A small crank drives a rocking wheel through a flat link with a ball bearing in each eye. Design the pin that joins a bearing to the crank or to the wheel; the same pin serves both.

- Crank and wheel are discs 5 mm thick, each with a through hole of 2.98 mm. A recess 0.4 mm deep in the wheel's back runs into one side of its hole. Nothing may stand out at the back.
- Bearing: 673, 3 mm bore, 6 mm outside, 2 mm wide. Its inner ring is 3.8 mm across at the face.
- The link is 1.9 mm thick, centred on the bearing, and must run 0.3 mm or more clear of the disc.
- Load: 37 N across the pin, reversing up to 600 times a minute.
- No screw heads or clips: there is little room beyond the bearing.
- 2,400 a year.

With no room for a head or clip, the lower end must hold by a press fit and the upper end by a bond in the bearing. The pin is turned from C45 with two plain ends, 3.00 mm across below and 2.984 mm above, and a collar between them.

The lower end is 4.5 mm long, so it stops 0.5 mm short of the disc's back, and 0.1 mm short of the floor of the wheel's recess. In the 2.98 mm hole it has 0.02 mm of interference. The collar sets the depth when the pin is pressed in, and its 0.3 mm height is the gap that the bearing needs. It is 3.8 mm across, exactly the inner ring's face, so it never touches the outer ring or the shield.

The upper end passes through the bearing and stands out by 0.1 mm. At 3.00 mm across, the same as the bearing's bore, it would have no sure interference and the link could work its way off. A thicker end is no cure: bores run down to 2.992 mm, and at 3.006 mm the pin would widen the inner ring by about 0.011 mm, more than the bearing's play of 0.005 to 0.010 mm. Even at 3.000 mm it could widen the ring by 0.006 mm. So this end is made 2.980 to 2.988 mm across. It slips into every bore from 2.992 to 3.000 mm with 0.004 to 0.020 mm to spare, and takes none of the play. At assembly it is degreased and bonded into the bore with a little retaining compound, kept out of the balls. The bond is 1.8 mm long and covers 17 mm², so at a cautious 5 N/mm² it holds about 85 N along the pin. Both ends have a 0.3 mm lead-in.

The load acts 1.3 mm above the disc. The bending stress there is 37 × 1.3 / 2.65 mm³ = 18 MPa, so a 3 mm pin of plain steel has ample reserve.

CAD program (CadQuery, mm):

```python
"""Link pin. Pressed into crank or wheel up to its collar at z = 0; the link's bearing is bonded on it."""

import cadquery as cq

LEAD_IN = 0.3
B673 = (3, 6, 2, 3.8)
LINK_GAP = 0.3
BOND_D = 2.984  # upper end, 2.980 to 2.988: slips into the smallest bore, 2.992, and is held by retaining compound


r, bond, collar, top = B673[0] / 2, BOND_D / 2, B673[3] / 2, LINK_GAP + B673[2] + 0.1
pin = (
    cq.Workplane("XZ")
    .polyline([(0, -4.5), (r - LEAD_IN, -4.5), (r, LEAD_IN - 4.5), (r, 0), (collar, 0), (collar, LINK_GAP), (bond, LINK_GAP), (bond, top - LEAD_IN), (bond - LEAD_IN, top), (0, top)])
    .close()
    .revolve(360, (0, 0, 0), (0, 1, 0))
)

result = pin
```
